Each side of a robot's forearm needs a cover over a running belt or a moving cable loop. Distances run from the wrist centre back along the forearm, and sideways from its middle plane.

- The casting's rim lies 44 mm out. Its nose has a radius of 39 mm about the wrist centre, and it widens to about ±43 mm at the rear.
- Three M3 threads in the rim plane: 117 mm back on the centre line, and 24 mm back at ±34.5 mm.
- Moving parts inside reach 51.1 mm out.
- The elbow turns past the rear end, with its edge 124.1 mm back; its flank stands 54 mm out.
- Loads: hands and cleaning cloths. Beer splashes.
- Both sides have the same interfaces.
- 2,000 a year, two per arm.

At 2,000 a year a moulded cover repays its tool, above all if one mould serves both sides. I keep the cover symmetrical about the forearm's centre line, so that the same piece fits the other side when turned over.

It is PBT with 30% glass, with a 2 mm wall. The outside is flush with the elbow at 54 mm, so the inside lies at 52 mm and clears the moving parts by 0.9 mm. A thicker flank would use up that gap. Under a hand ABS wouldn't stay clear: 50 N in the middle of a 70 mm width bends 2 mm of ABS (2,300 MPa) by 1.0 mm if its edges are held stiffly and by 2.4 mm if they can tilt, so it would rub on the running parts. The glass-filled PBT (about 9,000 MPa) bends by 0.6 mm at most at the same 2 mm, which leaves 0.3 mm. It makes the cover 46 g, 14 g more than ABS would.

The outer edge is rounded to 10 mm, which is easy to wipe and doesn't catch a sleeve. A wall closes the rear end 122.2 mm back and leaves about 2 mm to the turning elbow.

The screw heads sit in wells 7 mm deep. The two front wells run out through the rounded edge and are only 2.5 mm deep there, which still sinks a pan head 2.4 mm high. Each well stands on 3 mm of plastic that bears directly on the casting, so tightening a screw doesn't bend the flank.

The model, in CadQuery:

```python
"""Forearm cover, drawn for the +y side.

x runs back along the forearm, y out from its middle plane, z up. The wrist centre lies at x = -210.
"""

import math
import cadquery as cq

FOREARM = 210
COVER_WALL = 2  # in PBT with 30% glass; ABS this thin would bend onto the running parts
CLEARANCE = {2.5: 2.9, 3: 3.4, 4: 4.5, 5: 5.5, 6: 6.6}
WELL_R = 3.75
SEAM_X, SEAM_GAP, FORE_HALF, FORE_SEAM, FORE_HIGH, FORE_CROWN, FORE_EDGE = -87, 1.6, 54, 44, 46, 4.5, 10
FORE_SWEEP = 1200
NOSE_R = 42
TAIL_X = 65
TAIL_R = 36
FORE_CONTOUR = [(-FOREARM, 0, NOSE_R), (-90, FORE_SWEEP - FORE_HIGH, FORE_SWEEP), (TAIL_X, 0, TAIL_R), (-90, FORE_HIGH - FORE_SWEEP, FORE_SWEEP)]
FORE_REAR = SEAM_X - SEAM_GAP / 2
FORE_COVER_SCREWS = [(-93, 0, FORE_SEAM, 47), (-186, 34.5, FORE_SEAM, 47), (-186, -34.5, FORE_SEAM, 47)]


def slope(depth, angle):
    return abs(depth) * math.tan(math.radians(angle))


def contour(circles, y, inset=0.0):
    """The closed outline round a chain of circles, moved inward by inset, in the side view's plane at y."""
    rings = [(cx, cz, r - inset) for cx, cz, r in circles]
    pairs = list(zip(rings, rings[1:] + rings[:1]))
    normals = [
        math.atan2(bz - az, bx - ax) - math.acos((ra - rb) / math.hypot(bx - ax, bz - az))
        for (ax, az, ra), (bx, bz, rb) in pairs
    ]

    def on(ring, angle):
        cx, cz, r = ring
        return (cx + r * math.cos(angle), cz + r * math.sin(angle))

    outline = cq.Workplane("XZ", origin=(0, y, 0)).moveTo(*on(rings[0], normals[-1]))
    for k, (ring, following) in enumerate(pairs):
        start, end = normals[k - 1], normals[k]
        turn = (end - start) % math.tau
        outline = outline.threePointArc(on(ring, start + turn / 2), on(ring, end)).lineTo(*on(following, end))
    return outline.close().val()


def crowned(circles, half, crown, inset=0.0):
    """A contour as a body whose rim is bowed across its width."""
    levels = [(-half, inset + crown), (0, inset), (half, inset + crown)]
    return cq.Workplane(obj=cq.Solid.makeLoft([contour(circles, y, i) for y, i in levels], False))


def spun(profile, x, z):
    """A profile of (radius, height) corners revolved about the line along y through (x, z)."""
    return cq.Workplane("XY", origin=(x, 0, z)).polyline(profile).close().revolve(360, (0, 0, 0), (0, 1, 0))


def forearm_body(inset=0.0):
    """The forearm as a solid, run on past the cover's rear end."""
    return crowned(FORE_CONTOUR, FORE_HALF - inset, FORE_CROWN * (1 - inset / FORE_HALF) ** 2, inset)


def forearm_cover_body(inset=0.0):
    """The forearm as far as the cover's rear end, with the edge of its +y flank rounded."""
    behind = (
        cq.Workplane("XY")
        .box(400, 800, 800, centered=(False, True, True))
        .rotate((0, 0, 0), (0, 0, 1), 1)
        .translate((FORE_REAR - inset, FORE_SEAM, 0))
    )
    return forearm_body(inset).faces(">Y").edges().fillet(FORE_EDGE - inset).cut(behind)


def cover_room():
    """The hollow of the cover, less the cups under its screw wells."""
    room = forearm_cover_body(COVER_WALL)
    for x, z, seat, head in FORE_COVER_SCREWS:
        foot = seat - 1
        cup = [(0, foot), (WELL_R + COVER_WALL, foot), (WELL_R + COVER_WALL + slope(30, 1), foot + 30), (0, foot + 30)]
        room = room.cut(spun(cup, x, z))
    return room


def cover_wells():
    """The sunk seats of the screw heads, with their holes."""
    r = CLEARANCE[3] / 2
    return [
        spun([(0, seat - 1), (r, seat - 1), (r + slope(head - seat + 1, 0.6), head), (WELL_R, head), (WELL_R + slope(30, 1), head + 30), (0, head + 30)], x, z)
        for x, z, seat, head in FORE_COVER_SCREWS
    ]


inboard = cq.Workplane("XY").box(800, 400, 800, centered=(True, False, True)).translate((0, FORE_SEAM - 400, 0))

cover = forearm_cover_body().cut(cover_room()).cut(inboard)
for well in cover_wells():
    cover = cover.cut(well)

result = cover
```
